Two battery packs ride side by side in an aircraft's hull and need a removable floor that holds them through a hard landing. Datum: hull centre, top of the frame plate; mm.
- Packs: each 177 x 66 x 58 and 1.35 kg, centred at x 11, y ±34, on a foam pad 170 x 126 x 3.
- Two straps, 20 wide, pass under the floor at x ±27 and rise at y ±67.
- Frame plate: M3 threads at (±44, ±70). Screw heads of 7.6 diameter stand 2.2 proud of it at (±50, ±50). A cross-shaped opening in it, x ±96 by y ±41 and x ±41 by y ±70, leaves room for the straps under the floor, which spans it.
- Landing: the packs push down with 286 N and along x with 143 N.
- Room: x -82 to 105.
- It goes in and out from above, through an opening from y -76 to 76 within x ±50, and from y -76 to 68 beyond.
- Damp air, no standing water.
- Forty a year.

The forward push of 143 N calls for end stops, so the tray is one 1.5 mm sheet with a lip bent up at each end. The lips stand 181 mm apart, 2 mm clear of the packs at each end, and reach 9 mm up them past the pad. With the whole force at a lip's top edge, 12.75 mm above the middle of the floor sheet, the 132 mm wide bend sees about 37 MPa. 5052-H32 takes the 2 mm inside bend without cracking.

The opening above sets the outline. The tray is 132 mm wide, with a 98 x 150 mm middle that passes between the narrow corners and carries the four screws outside the packs.

Slots of 24 x 3 mm take the straps. Holes of 9 mm clear the screw heads below, so the tray lies flat. Six windows under the pad save mass. The floor still bears the packs over the frame plate's opening: even if all of it spanned the full 140 mm, 143 N from each pack, 36 mm inside the edge, would give 5.1 N m. The 99 mm of flat sheet left beside three windows would then see about 139 MPa, and 5052-H32 yields at 160 MPa or more. It is laser-cut, bent, tumbled and anodised.

The part in build123d (millimetres):

```python
"""Battery tray."""

import math
from build123d import *

CLEAR = {3: 3.4, 4: 4.5, 5: 5.3, 6: 6.4}
SHEET = 1.5
WINDOW_R = 8
POST_SQUARE = 100
POSTS = [(x * POST_SQUARE / 2, y * POST_SQUARE / 2) for x in (-1, 1) for y in (-1, 1)]
TRAY_X, TRAY_FLAT, TRAY_W, TRAY_EARS, TRAY_LIP, BEND_R = 11, 177, 132, (98, 150), 10, 2  # its ears pass between the narrow corners of the opening above
TRAY_HOLES, TRAY_RELIEF_D = [(x, y) for x in (-44, 44) for y in (-70, 70)], 9
TRAY_WINDOWS, TRAY_WINDOW = [(x, y) for x in (-22, 22, 75) for y in (-31, 31)], (26, 42)
PACK_SIZE = (177, 66, 58)
PACK_Y = 34
STRAP_X, STRAP_W, STRAP_T = 27, 20, 1.2


def sin(a):
    return math.sin(math.radians(a))


def cos(a):
    return math.cos(math.radians(a))


def bent_strip(start, flats, bends, radii, t):
    """The section of a strip that starts along +x with its middle at start; a positive bend turns left."""
    (x, y), heading, sides = start, 0, ([], [])
    beside = lambda px, py, way, side: (px - side * t / 2 * sin(way), py + side * t / 2 * cos(way), 0)
    for length, bend, radius in zip(flats, [*bends, 0], [*radii, 0]):
        x1, y1 = x + length * cos(heading), y + length * sin(heading)
        arm = math.copysign(radius + t / 2, bend)
        cx, cy = x1 - arm * sin(heading), y1 + arm * cos(heading)
        arc = [(cx + arm * sin(way), cy - arm * cos(way), way) for way in (heading, heading + bend / 2, heading + bend)]
        for edges, side in zip(sides, (1, -1)):
            if length:
                edges.append(Edge.make_line(beside(x, y, heading, side), beside(x1, y1, heading, side)))
            if bend:
                edges.append(Edge.make_three_point_arc(*(beside(*p, side) for p in arc)))
        x, y, heading = arc[-1]
    ends = [Edge.make_line(beside(*p, 1), beside(*p, -1)) for p in ((*start, 0), (x, y, heading))]
    return Face(Wire([*sides[0], *sides[1], *ends]))


STRAP_Y = PACK_Y + PACK_SIZE[1] / 2


def tray_holes():
    with BuildSketch(mode=Mode.PRIVATE) as holes:
        with Locations(*TRAY_HOLES):
            Circle(CLEAR[3] / 2)
        with Locations(*POSTS):
            Circle(TRAY_RELIEF_D / 2)
        with Locations(*TRAY_WINDOWS):
            RectangleRounded(*TRAY_WINDOW, WINDOW_R)
        with GridLocations(2 * STRAP_X, 2 * STRAP_Y + STRAP_T, 2, 2):
            SlotCenterToCenter(STRAP_W + 1, 3)
    return holes.sketch


def tray_ears():
    with BuildSketch(mode=Mode.PRIVATE) as ears:
        RectangleRounded(*TRAY_EARS, WINDOW_R / 2)
    return ears.sketch


with BuildPart() as tray:
    extrude(Plane.XZ * bent_strip((TRAY_X, SHEET / 2), [TRAY_FLAT / 2, TRAY_LIP], [90], [BEND_R], SHEET), TRAY_W / 2, both=True)
    mirror(about=Plane.YZ.offset(TRAY_X))
    extrude(tray_ears(), SHEET)
    extrude(tray_holes(), SHEET, mode=Mode.SUBTRACT)

result = tray.part
```
